A hot air gun is parked in this piece on a station's right wall, pointing about 45° down to the back, with its axis 39.5 mm off the wall. Measured from the front one of two M3 wall screws (the other is 20 mm behind and 6.5 lower), it must carry the 28 mm wide throat of the grip 3 mm ahead and 6 above, and the underside of the 32 mm barrel 46 behind and 15 above; the grip's top, 37 wide, passes between, and a rim of 33.6 mm diameter just beyond the barrel's rest should keep the gun from sliding back. Behind that rest it holds a tray by a flat arm, 25 wide and leaning 43° back from upright, whose far edge lies 130 mm behind the datum and may be leant on with 30 N. The jet reaches 400 °C, and 3,000 a year are wanted.

Paint would not last beside a hot gun, so this is bare stainless 430, laser cut from 2 mm sheet, folded and tumbled.

The section is a channel hung from a leg on the wall. It is 40 mm wide inside, which gives the grip's top 1.5 mm a side. The whole piece leans 18°, as the two screws do. The throat rests on the front edge of the channel's floor. At the back a tab bends up from the floor and carries the barrel on its end; the rim drops behind it.

The tab is 25 mm wide to match the tray's arm. The worst load is 30 N at the tray's far edge, 103 mm from the tab's bend: 30 x 103/16.7 mm³ = 185 MPa, against a yield of about 260. At 1.5 mm it would be 330 and would bend.

The leg reaches below the floor, so that a driver can get at the screws from outside.

CAD program (CadQuery, mm):

```python
"""Cradle. The parked gun's throat lies on the floor's edge and its barrel on the tab, behind which the gun's rim hooks.

Drawn level, from the leg's top front corner on the wall: x off the wall, y to the back, z up.
The front screw, the brief's datum, is at y 4.5, z -43. On the wall the piece leans 18 degrees, back end down.
"""

import math
import cadquery as cq

CLEAR = {3: 3.4, 4: 4.5}
PLATE = 2
HOLDER_TILT = 18
TRAY_TILT = 43
CRADLE_W, CRADLE_LEG, CRADLE_OFF, CRADLE_GAP, CRADLE_H, CRADLE_LIP = 30, 51, 19.5, 40, 40.5, 8.5
CRADLE_X, CRADLE_SCREWS = CRADLE_OFF + CRADLE_GAP / 2, [(CRADLE_W / 2 + s * 10.5, -43) for s in (-1, 1)]
TAB_W = 25
TAB_H = 27.5
TAB_ANGLE = 90 - TRAY_TILT + HOLDER_TILT
TAB_ROOT = (CRADLE_W + 1.5 * PLATE * math.tan(math.radians(TAB_ANGLE / 2)), PLATE / 2 - CRADLE_H)


def polar(r, angle, at=(0, 0)):
    return at[0] + r * math.cos(math.radians(angle)), at[1] + r * math.sin(math.radians(angle))


m = PLATE / 2
near, far, floor = CRADLE_OFF - m, CRADLE_OFF + CRADLE_GAP + m, m - CRADLE_H
end = far - m + CRADLE_LIP


def bends(*heights):
    """Picks the bend edges at the given heights, leaving out the lip's free end."""
    return lambda e: e.Center().x < end - 0.01 and any(abs(e.Center().z - z) < 0.01 for z in heights)


# bends have an inside radius of PLATE
sheet = (
    cq.Workplane("XZ")
    .polyline([
        (0, -CRADLE_LEG), (0, 0), (near + m, 0), (near + m, floor + m), (far - m, floor + m), (far - m, 0), (end, 0),
        (end, -PLATE), (far + m, -PLATE), (far + m, floor - m), (near - m, floor - m), (near - m, -PLATE),
        (PLATE, -PLATE), (PLATE, -CRADLE_LEG),
    ])
    .close()
    .extrude(-CRADLE_W)
    .edges("|Y").filter(bends(0, floor - m)).fillet(2 * PLATE)
    .edges("|Y").filter(bends(-PLATE, floor + m)).fillet(PLATE)
)

# the tab rises from the floor's edge
bend = (CRADLE_W, floor + 1.5 * PLATE)
tip = polar(TAB_H, TAB_ANGLE, TAB_ROOT)
tab = (
    cq.Workplane("YZ").workplane(offset=CRADLE_X)
    .moveTo(CRADLE_W / 2, floor - m)
    .lineTo(CRADLE_W, floor - m)
    .threePointArc(polar(2 * PLATE, TAB_ANGLE / 2 - 90, bend), polar(2 * PLATE, TAB_ANGLE - 90, bend))
    .lineTo(*polar(m, TAB_ANGLE - 90, tip))
    .lineTo(*polar(m, TAB_ANGLE + 90, tip))
    .lineTo(*polar(PLATE, TAB_ANGLE - 90, bend))
    .threePointArc(polar(PLATE, TAB_ANGLE / 2 - 90, bend), (CRADLE_W, floor + m))
    .lineTo(CRADLE_W / 2, floor + m)
    .close()
    .extrude(TAB_W / 2, both=True)
)

screws = cq.Workplane("YZ").pushPoints(CRADLE_SCREWS).circle(CLEAR[3] / 2).extrude(PLATE)

result = sheet.union(tab).cut(screws)
```
